The touch-screen head of a guide robot stands on its tilt shaft by two identical brackets, one each side of the middle. Please design one; we need 6,000 a year.

Datum: the shaft's axis along x, from the head's middle; z toward the screen. The shaft is 15 mm with a flat at z 4.5, and an M4 screw comes up through it at x 13. The head's carrier plate has its back at z 69.3 and takes M4 screws at x 38, y ±20. Up to z 56 a hollow stalk surrounds the bracket and leaves it x 0 to 25.5 and y ±21; beyond that there is room. Two leads, 6 and 4 mm thick, pass the shaft on one side and run up the stalk next to each other, within x ±5 and centred near y -16.

A 10 N press at the picture's side edge, 155 mm out, makes 1.55 N m, which the pair takes as a push and a pull on the shaft. Dry indoor use.

The press becomes 1.55 N m / 26 mm = 60 N on each shaft screw. A Z of bent sheet carries that well: a foot on the shaft's flat, a web up the stalk's side, and a foot turned outward under the carrier. The space between the two webs stays open for the leads, which pass the lower foot's edge at y -11 with about 2 mm to spare.

The 60 N acts 10 mm from the web and bends the lower foot with 0.6 N m. At 22 mm wide and 2.66 mm thick that is 23 MPa, so plain DC01 will do.

The web's outer face is at x 24.5, 1 mm inside the stalk. The bracket is 22 mm wide at the shaft, 36 mm in the stalk and 56 mm at the carrier, where the screws stand 40 mm apart and steady the head as it nods. The blank is laser-cut and bent. The hole for the shaft screw's clinch nut lies close to the bend, so it is drilled afterwards to stay round. Zinc plating follows.

The part in OpenSCAD (millimetres):

```openscad
// Head bracket. Two of these, back to back, reach from the shaft's flat up the stalk to the carrier.

$fn = 96;
eps = 0.01;

SIDES = [-1, 1];
CLEAR_4 = 4.5;  // ISO 273, medium
CLINCH_4 = 5.4;  // hole
SHAFT_FLAT = 4.5;
SHAFT_SCREW_X = 13;
STALK = 24;
SPREADER_Z = 47.6;
SPREADER_T = 2.28;
BRACKET_T = 2.66;
BRACKET_R = 2.7;
BRACKET_X = 24.5;
BRACKET_HOLES = [for (s = SIDES) [38, s * 20]];

foot = STALK + SPREADER_Z - SPREADER_T;
x = BRACKET_X - BRACKET_T;
web = SHAFT_FLAT + BRACKET_T;

function arc(centre, r, from, to, steps = $fn / 4) =
    [for (i = [0:steps]) let (a = from + (to - from) * i / steps) centre + r * [cos(a), sin(a)]];

// The section of the bent sheet, with both faces of a bend about one centre.
module bent_strip(thick, radius) {
    upper = [x + thick + radius, foot - thick - radius];
    lower = [x - radius, web + radius];
    polygon(concat(
        [[46, foot]],
        arc(upper, radius + thick, 90, 180),
        arc(lower, radius, 0, -90),
        [[1, web], [1, web - thick]],
        arc(lower, radius + thick, -90, 0),
        arc(upper, radius, 180, 90),
        [[46, foot - thick]]
    ));
}

// The bracket's outline, seen along the shaft.
module outline() {
    half = [[11, 0], [11, 12], [18, 33], [18, foot - 12], [28, foot - 6], [28, foot + 5]];
    polygon(concat(half, [for (i = [len(half) - 1:-1:0]) [-half[i][0], half[i][1]]]));
}

module bracket() {
    difference() {
        intersection() {
            rotate([90, 0, 0])
                linear_extrude(60, center = true)
                    bent_strip(BRACKET_T, BRACKET_R);
            rotate([90, 0, 90])
                linear_extrude(100, center = true)
                    outline();
        }
        for (p = BRACKET_HOLES)
            translate([p[0], p[1], foot - BRACKET_T - eps])
                cylinder(d = CLEAR_4, h = BRACKET_T + 2 * eps);
        translate([SHAFT_SCREW_X, 0, SHAFT_FLAT - eps])
            cylinder(d = CLINCH_4, h = BRACKET_T + 2 * eps);
    }
}

bracket();
```
